At the top of a mast, one column and three thin stay rods end at the same height and have to be tied together. The column is 40 mm square with four M5 threads, 10 mm each way from its axis. From that axis the 10 mm rods stand at (-37, -27), (-44, 40) and (44, -38) mm, each with an M5 thread 13 mm deep. A cap stands on top, over the first rod and the column thread at (-10, -10). Beyond that rod the cap's skirt hangs 23 mm below its seat, and comes within 8.3 mm of the rod's axis. When a lift reaches its end stop, the cap presses on that rod with 1.2 kN and pulls up at the column with 0.7 kN. Two are needed a year, for a damp greenhouse.

All the joints lie in one plane, so a flat plate does the job. It is laser-cut from 5 mm 6061-T6 with no bends or second operation, and bare aluminium stands the damp.

The shape follows the supports: a 42 mm square covers the column with 1 mm to spare all round, and a 16 mm wide arm runs to each rod. A full rectangle would add weight at the top of the mast and run into the cap's skirt, which the first arm's round end clears by 0.3 mm. Each arm's round end covers its 10 mm rod with 3 mm to spare and leaves 5 mm of metal beside the hole.

The cap's push goes straight through the plate into the rod, and its pull goes through the screw into the column, so the arms hardly bend. The seven holes are 5.5 mm, and their play takes up small errors in the rods' positions. At 5 mm thickness an M5 x 16 screw still has 11 mm of thread in a rod.

The model, in build123d:

```python
"""Top plate. The column's axis stands at (-440, 5), and z = 0 is the underside."""

from build123d import *

PROFILE = 20
GROOVES = (-PROFILE / 2, PROFILE / 2)  # the column's threads, each way from its axis
CLEAR = {3: 3.4, 4: 4.5, 5: 5.5, 6: 6.6}
PLATE_CORNER = 4
COLUMN_AT = (-440, 5)
COLUMN_PORTS = [(COLUMN_AT[0] + x, COLUMN_AT[1] + y) for x in GROOVES for y in GROOVES]
RODS = [(-477, -22), (-484, 45), (-396, -33)]
TOP_T, TOP_HUB, TOP_ARM = 5, 42, 16  # the top plate is a square over the column, with an arm to each rod


def strap(start, end, width):
    """A round-ended strip between two centres."""
    with BuildSketch() as sketch:
        SlotCenterPoint((Vector(start) + Vector(end)) / 2, end, width)
    return sketch.sketch


def top_plate_outline():
    with BuildSketch() as sketch:
        with Locations(COLUMN_AT):
            RectangleRounded(TOP_HUB, TOP_HUB, PLATE_CORNER)
        add([strap(COLUMN_AT, rod, TOP_ARM) for rod in RODS])
        with Locations(*COLUMN_PORTS, *RODS):
            Circle(CLEAR[5] / 2, mode=Mode.SUBTRACT)
    return sketch.sketch


with BuildPart() as plate:
    extrude(top_plate_outline(), amount=TOP_T)

result = plate.part
```
